The top member of a fridge's glass door needs an inner profile that holds glass, gasket and corners together and keeps the cold from reaching the steel outside.

Datum: the door's front face and top edge. Depths run back from the face, heights down from the edge. The door is 590 mm wide and 32 mm thick; members meet at 45°.
- A 0.6 mm steel cladding covers face and top edge, and hooks 4.4 mm back at a height of 40.
- Glass unit: 22 mm thick, starting at depth 6.5, with 1.5 mm of adhesive on both sides. Its edge is at height 32, on 2 mm blocks.
- Corner keys, bonded in from the ends: depth 3 to 25, height 2.7 to 27.7.
- Gasket barb, pushed in from behind at height 11: neck 3 mm, barb 5.6 mm wide and 2.5 mm long.
- A 12 mm pivot sleeve, made 12.1 mm for its press fit in the right key, enters from above at depth 14, 11 mm from the right end.
- 3,000 a year.

Glass, keys and gasket all ask for a constant section, so this is an extrusion. PVC conducts about 0.17 W/mK, little enough to part the cold side from the steel, and it bonds to the cladding.

Walls are 2 mm throughout, which helps the profile cool evenly. A closed chamber takes the corner keys with 0.4 mm of play in depth and in height for adhesive. Below it, a channel 27.4 mm wide takes the 22 mm glass. The front lip turns back to depth 5 and backs the cladding's hook; it narrows the channel's mouth to 25 mm, which leaves 1.5 mm for each bed. The front bed bears on the lip's 2 mm edge alone, the rear one on the flat wall behind the glass.

The gasket's groove is set into the rear wall: a 3 mm mouth with a room 7 mm wide and 3 mm deep behind it, where the barb spreads.

The saw mitres both ends. One hole is then drilled through the top wall, 12.5 mm wide. It clears the sleeve by 0.2 mm all round, so the key alone sets the pivot's place. The key's play in the chamber is more than that, so a stepped pin through this hole and the key's must centre the key while its adhesive sets.

CAD program (FreeCAD, mm):

```python
"""Top core, drawn upside down: face at y = 0, top edge at z = 0, heights along +z. The door's right end is at -x."""

import FreeCAD as App
import Part
from FreeCAD import Vector

SKIN = 0.6
DOOR_W = 590
DOOR_T = 32
DOOR_Y = 6
FRAME = 40
CORE_WALL, CHAMBER = 2, 30
PANE = 4
SPACER = 14
LIP_Y = 5
GLASS_BED = 1.5
GLASS_Y, GLASS_T = LIP_Y + GLASS_BED, 2 * PANE + SPACER
GASKET_Z = 11
PIVOT_X = 284
PIVOT_Y = 20
SLEEVE_D = 12


def polygon_face(points):
    return Part.Face(Part.makePolygon(points + points[:1]))


def member(section, length):
    """A profile along x with both ends mitred; the length is taken at z = 0."""
    bar = section.extrude(Vector(length, 0, 0))
    bar = bar.makeFillet(SKIN, [e for e in bar.Edges if e.BoundBox.XLength > length / 2])
    half, height = length / 2, 2 * FRAME
    corners = [(-half, 0), (half, 0), (half - height, height), (height - half, height)]
    mitres = polygon_face([Vector(x, -DOOR_T, z) for x, z in corners]).extrude(Vector(0, 3 * DOOR_T, 0))
    return bar.common(mitres)


def core_section():
    """Black PVC: a chamber for the corner keys, a channel for the glass, a T-groove for the gasket"""
    w, glass_back = CORE_WALL, GLASS_Y + GLASS_T + GLASS_BED
    outline = [
        (SKIN, SKIN),
        (DOOR_T, SKIN),
        (DOOR_T, GASKET_Z - 1.5),
        (DOOR_T - w, GASKET_Z - 1.5),
        (DOOR_T - w, GASKET_Z - 3.5),
        (DOOR_T - 5, GASKET_Z - 3.5),
        (DOOR_T - 5, GASKET_Z + 3.5),
        (DOOR_T - w, GASKET_Z + 3.5),
        (DOOR_T - w, GASKET_Z + 1.5),
        (DOOR_T, GASKET_Z + 1.5),
        (DOOR_T, FRAME),
        (glass_back, FRAME),
        (glass_back, CHAMBER),
        (SKIN + w, CHAMBER),
        (SKIN + w, FRAME - SKIN - w),
        (LIP_Y, FRAME - SKIN - w),
        (LIP_Y, FRAME - SKIN),
        (SKIN, FRAME - SKIN),
    ]
    chamber = [
        (SKIN + w, SKIN + w),
        (DOOR_T - w, SKIN + w),
        (DOOR_T - w, GASKET_Z - 5.5),
        (DOOR_T - 7, GASKET_Z - 5.5),
        (DOOR_T - 7, GASKET_Z + 5.5),
        (DOOR_T - w, GASKET_Z + 5.5),
        (DOOR_T - w, CHAMBER - w),
        (SKIN + w, CHAMBER - w),
    ]
    outer, inner = [
        polygon_face([Vector(-DOOR_W / 2, y, z) for y, z in points])
        for points in (outline, chamber)
    ]
    return outer.cut(inner).Faces[0]


pivot_hole = Part.makeCylinder((SLEEVE_D + 0.5) / 2, 5, Vector(-PIVOT_X, PIVOT_Y - DOOR_Y, 0))

core = member(core_section(), DOOR_W).cut(pivot_hole)

result = core
Part.show(result)
```
